- Wanted: a soft band that fills most of the groove between a rubber bellows and the hard sleeve of a robot thumb, and hides two screws.
- Datum: the thumb's base hinge; y toward the thumb's back, z toward its tip.
- It sits on a round plastic neck, 22.6 mm across, centred on y = 0.4.
- The bellows' lip ends at z = 15.3 in front (y = -12) and 8.9 behind (y = 13).
- The sleeve's shoulder runs from z = 24 in front to 20.2 behind. The sleeve is about 24 mm wide there, from y = -11 to 14.
- Sunk screw heads lie in the neck's sides at z = 17.5.
- To get there it comes from the thumb's tip and must pass that shoulder. It has to come off again for service, without tools or glue.
- No load but handling; traces of grease. 200 a year.

It has to stretch over the shoulder, grip by itself and bear grease, so it is moulded in NBR. The form is simple enough to press round a core and strip off, which keeps the tool cheap for 200 a year.

The bore is 22.1 mm on a 22.6 mm neck. That 2% of stretch holds the band in place; passing the shoulder takes about 14%, which a hand can do.

The outside is 25.2 mm across and centred on y = 0.8, 0.4 mm behind the bore. That follows the sleeve, which stands out further at the back. The wall comes to 1.2 mm in front and 1.9 mm behind.

Both ends are cut on a slant, roughly like the lip and the shoulder. The band is 7 to 8 mm long and covers the screws at z = 17.5. It leaves a gap to the lip of about 1 mm in front and 3 mm behind, so the two don't push each other off.

CAD program (CadQuery, mm):

```python
"""Thumb cuff."""

import cadquery as cq

CUFF_EDGE = [(-15, 16.7), (17, 11.1), (17, 18), (-15, 24.4)]
CUFF_D = 25.2
CUFF_Y = 0.8
CUFF_GRIP = 0.25
NECK_D = 22.6
NECK_Y = 0.4

cuff = cq.Workplane("XY").center(0, CUFF_Y).circle(CUFF_D / 2).extrude(30)
edge = cq.Workplane("YZ").polyline(CUFF_EDGE).close().extrude(15, both=True)
neck = cq.Workplane("XY").center(0, NECK_Y).circle(NECK_D / 2 - CUFF_GRIP).extrude(30)

result = cuff.intersect(edge).cut(neck)  # stretched over the sleeve's neck and its screws
```
